A 2.2 kg battery pack drops into a drone's cradle, and this catch keeps it there. Datum: the pack's middle, and the top of the cradle's flange; mm.

- The pack's side stands upright 40 from the middle. On it is a lug, 18 wide and 3 proud, with a square top 48 above the flange and a 20° ramp below.
- Flange: two 4.5 holes, 22 apart, 52 from the middle, over M4 nuts in the deck below.
- A cover leaves an opening 42 wide, out to 58 from the middle, from 24 above the flange upward.
- It snaps shut by itself as the pack goes down.
- It holds 65 N of upward pull, three times the pack's weight.
- One gloved thumb opens it with at most 20 N, many times a day.
- Rain and spray. 2,000 a year.

One leaf of 0.8 mm spring stainless is latch, spring and thumb piece together, cut flat and bent twice.

The leaf, 34 mm wide, rises along the pack. Its 20 × 12 mm window drops over the lug with 0.4 mm of play above. The lug's square top then bears on the window's edge, so a pull cannot cam it open. The strips beside the window carry 65 / (14 × 0.8) = 6 MPa.

The screws sit right behind the lower bend, so little of the foot can lift.

The tip flares outward by 25° and gives the thumb a hold some 80 mm above the flange. For each newton there, the upright leaf lets the window move 0.23 mm and the lower bend adds 0.07, so about 10 N moves the window 3 mm, clear of the lug. The stress is highest in the strips beside the window, 44 mm below the thumb: 10 × 44 / 1.5 = 290 MPa, low for hard 301. As the pack goes down, its ramp opens the leaf.

Square corners in 0.8 mm steel can cut a glove or a hand, so the tip's two corners are rounded to a radius of 5 mm, and the tip's edges are deburred.

The part in OpenSCAD (millimetres):

```openscad
// Battery catch. Its window drops over the pack's lug, whose square top no pull can cam out; a thumb on the flared tip frees it.
//
// The origin is the drone's: the pack's middle is at x = 152, y = 0, and the top of the cradle's flange at z = 376.

$fn = 96;

RIM_Z = 374;
BATTERY_X = 152;
BATTERY_W = 80;
CRADLE_WALL = 2;
CRADLE_EAR = 13;
CRADLE_SCREW = [45, 52];  // from the battery's middle
LEAF_T = 0.8;
LEAF_W = 34;
LEAF_R = 3.2;  // inside its bends
LEAF_RISE = 58;
TIP_ANGLE = 25;
TIP_LENGTH = 22;
CATCH_Z = RIM_Z + CRADLE_WALL;
CATCH_SCREW_X = 11;
CATCH_Y = BATTERY_W / 2 + LEAF_R + LEAF_T;
PACK_LUG_Z = 424;
CATCH_WINDOW = [20, 12];
CATCH_PLAY = 0.4;
CATCH_TIP_R = 5;  // the tip's corners, which must not cut the thumb; its edges are deburred
CLEAR_4 = 4.5;
CATCH_WINDOW_Z = PACK_LUG_Z + CATCH_PLAY - CATCH_WINDOW[1] / 2;

OUTER_R = LEAF_R + LEAF_T;
TIP_BEND_Z = OUTER_R + LEAF_RISE;  // the centre of the tip's bend, above the foot's underside
ARC_STEPS = 24;
LAP = 1;  // of the finger into the foot
eps = 0.01;

module rounded_rectangle(size, r) {
    offset(r) square([size[0] - 2 * r, size[1] - 2 * r], center = true);
}

// A layer of the finger's sheet, from the side, with radius r in both bends. x runs toward what it holds.
function catch_finger(r) = concat(
    [for (i = [0:ARC_STEPS]) let (a = -90 + 90 * i / ARC_STEPS)
        [r * cos(a), OUTER_R + r * sin(a)]],
    [for (i = [0:ARC_STEPS]) let (a = TIP_ANGLE * i / ARC_STEPS)
        [r * cos(a), TIP_BEND_Z + r * sin(a)]],
    [[r * cos(TIP_ANGLE) - TIP_LENGTH * sin(TIP_ANGLE),
      TIP_BEND_Z + r * sin(TIP_ANGLE) + TIP_LENGTH * cos(TIP_ANGLE)]]
);

module finger() {
    outer = catch_finger(OUTER_R);
    inner = catch_finger(LEAF_R);
    rotate([90, 0, 0])
        linear_extrude(LEAF_W, center = true)
            polygon(concat(
                [[-LAP, 0]],
                outer,
                [for (i = [len(inner) - 1:-1:0]) inner[i]],
                [[-LAP, LEAF_T]]
            ));
}

module tip_corners() {
    for (side = [0, 1])
        mirror([0, side, 0])
            translate([0, 0, TIP_BEND_Z])
                rotate([0, -TIP_ANGLE, 0])
                    translate([LEAF_R - 1, LEAF_W / 2 - CATCH_TIP_R, TIP_LENGTH - CATCH_TIP_R])
                        rotate([90, 0, 90])
                            linear_extrude(LEAF_T + 2)
                                difference() {
                                    square(CATCH_TIP_R + eps);
                                    circle(CATCH_TIP_R);
                                }
}

module catch_foot() {
    linear_extrude(LEAF_T)
        difference() {
            translate([-CRADLE_EAR / 2, 0])
                rounded_rectangle([CRADLE_EAR, LEAF_W + 6], 2);
            for (sx = [-1, 1])
                translate([CATCH_Y - CRADLE_SCREW[1], sx * CATCH_SCREW_X])
                    circle(d = CLEAR_4);
        }
}

// A leaf on its foot.
module catch() {
    catch_foot();
    difference() {
        finger();
        tip_corners();
    }
}

difference() {
    translate([BATTERY_X, CATCH_Y, CATCH_Z])
        rotate([0, 0, -90])
            catch();
    translate([BATTERY_X, CATCH_Y, CATCH_WINDOW_Z])
        rotate([90, 0, 0])
            linear_extrude(CATCH_Y - BATTERY_W / 2 + 1)
                rounded_rectangle(CATCH_WINDOW, 1);
}
```
